We need the load platform of a small indoor tracked car, which also ties the two hull walls together at the front. Up to 5 kg (49 N) of equipment is strapped on it, with straps up to 25 mm wide and 2 mm thick. Assume the load may bear on one point in the middle.

Take as datum the point of the top surface midway between the hull walls and 11 mm behind their front holes for this part, y rearward. The hull walls' inner faces stand 136 mm apart. Each wall has two M3 clearance holes, 7 mm below the top surface, at y = -11 and y = 19. A sloping front panel ends 36.3 mm ahead of the datum and 2.3 mm below it along the middle 74 mm of its edge, and 38.1 mm ahead and 4.1 mm below beyond 41 mm to either side. The gap along the whole edge should look closed. The deck behind starts at y = 37. Students remove this part with hand tools. We build 2,000 cars a year, one in each.

A flat top with a tab folded down at each end does both jobs: the top carries the load and the tabs screw to the walls. I cut it from 2 mm 5052 aluminium and drill the tab holes after bending, so that the bend's error doesn't shift them from the top face.

With 49 N in mid-span the moment is 49 x 136 / 4 = 1,670 N mm. The section there is 61.6 mm wide after its slot, which gives about 41 MPa, well under the alloy's yield of some 190 MPa.

The tabs are 58 mm long and 12 mm deep, enough to hold both screws with metal round them. Four slots, 50 x 3.4 mm, let the straps through. Ahead of the tabs the top runs on by 7 mm and ends about half a millimetre from the raised middle of the front panel's edge. The front edge is straight and 135 mm wide, half a millimetre short of each wall; with its corners cut off beyond 58 mm to either side, the gap there would grow to over 7 mm. A 2 mm relief slot parts each front corner from the bend next to it. Beyond 41 mm to either side the panel's own edge lies lower and leaves a gap of 3 mm, which doesn't look closed. So I ask the panel's designer to widen its raised middle to 135 mm too before the two are made, with the same relief slots; to make room for them, the panel's tabs must end 2 mm lower. The gap is then about half a millimetre along the whole edge. A further row of slots lies along this part's front edge. The part is anodised last.

The model, in FreeCAD:

```python
"""Bonnet."""

import math

import FreeCAD as App
import Part
from FreeCAD import Vector

M3_HOLE = 3.4
SLOT = 3.4
SHEET, BEND_R = 2, 2
HULL_HALF = 70
INNER_HALF = HULL_HALF - SHEET
TAB_DEPTH, TAB_HOLE_DROP, TAB_CORNER = 12, 7, 3
FACE_HALF = INNER_HALF - SHEET - BEND_R
BONNET_TAB = (-29, 29)
BONNET_HOLES = (-11, 19)
FRONT_HALF, RELIEF = INNER_HALF - 0.5, 2  # the front edge runs almost to the walls; slots part its corners from the bends
PLATE_SLOT_X, PLATE_SLOT_L = 32, 50


def both_sides(half):
    """The corners of a whole outline from those of its +x half."""
    return [*half, *((-u, v) for u, v in reversed(half) if u)]


def bend_section(x, z):
    """The quarter ring in (x, z) of a bend whose outer corner is at x, z."""
    cx, cz = x - SHEET - BEND_R, z - SHEET - BEND_R

    def at(radius, angle):
        a = math.radians(angle)
        return Vector(cx + radius * math.cos(a), 0, cz + radius * math.sin(a))

    outer, inner = SHEET + BEND_R, BEND_R
    return Part.Face(Part.Wire([
        Part.Arc(at(outer, 90), at(outer, 45), at(outer, 0)).toShape(),
        Part.LineSegment(at(outer, 0), at(inner, 0)).toShape(),
        Part.Arc(at(inner, 0), at(inner, 45), at(inner, 90)).toShape(),
        Part.LineSegment(at(inner, 90), at(outer, 90)).toShape(),
    ]))


def cross_tab(span, root):
    """A cross plate's tab over span in y, from the depth root under the outer face on."""
    tab = Part.makeBox(SHEET, span[1] - span[0], TAB_DEPTH - root, Vector(INNER_HALF - SHEET, span[0], -TAB_DEPTH))
    corners = [e for e in tab.Edges if abs(e.CenterOfMass.z + TAB_DEPTH) < 0.01 and abs(e.Length - SHEET) < 0.01]
    return tab.makeFillet(TAB_CORNER, corners)


def slot(x, y, length):
    """A cutter for a slot along x, centred on x, y, of the given overall length."""
    r = SLOT / 2
    h = length / 2 - r
    z = -SHEET - 1
    wire = Part.Wire([
        Part.LineSegment(Vector(x - h, y - r, z), Vector(x + h, y - r, z)).toShape(),
        Part.Arc(Vector(x + h, y - r, z), Vector(x + h + r, y, z), Vector(x + h, y + r, z)).toShape(),
        Part.LineSegment(Vector(x + h, y + r, z), Vector(x - h, y + r, z)).toShape(),
        Part.Arc(Vector(x - h, y + r, z), Vector(x - h - r, y, z), Vector(x - h, y - r, z)).toShape(),
    ])
    return Part.Face(wire).extrude(Vector(0, 0, SHEET + 2))


def bonnet_face():
    front, rear = BONNET_TAB
    corners = both_sides([
        (FRONT_HALF, front - 7),
        (FRONT_HALF, front - RELIEF),
        (FACE_HALF - 1, front - RELIEF),
        (FACE_HALF - 1, front),
        (FACE_HALF, front),
        (FACE_HALF, rear),
    ])
    points = [Vector(u, v, -SHEET) for u, v in corners]
    face = Part.Face(Part.makePolygon(points + points[:1])).extrude(Vector(0, 0, SHEET))
    front_corners = [e for e in face.Edges if abs(e.CenterOfMass.y - (front - 7)) < 0.01 and abs(e.Length - SHEET) < 0.01]
    face = face.makeFillet(1, front_corners)

    slots = [slot(side * (PLATE_SLOT_X + 1), y, PLATE_SLOT_L) for side in (1, -1) for y in (-17, 14)]
    slots.append(slot(0, front - 1.5, 38))
    slots += [slot(side * 41, front - 1.5, 35) for side in (1, -1)]
    return face.cut(slots)


face = bonnet_face()
span = BONNET_TAB
holes = BONNET_HOLES

bend = bend_section(INNER_HALF, 0).extrude(Vector(0, span[1] - span[0], 0))
bend.translate(Vector(0, span[0], 0))

tab = cross_tab(span, SHEET + BEND_R)
tab = tab.cut([
    Part.makeCylinder(M3_HOLE / 2, SHEET + 2, Vector(INNER_HALF - SHEET - 1, y, -TAB_HOLE_DROP), Vector(1, 0, 0))
    for y in holes
])

side = bend.fuse(tab)
plate = face.multiFuse([side, side.mirror(Vector(0, 0, 0), Vector(1, 0, 0))]).removeSplitter()

result = plate
Part.show(result)
```
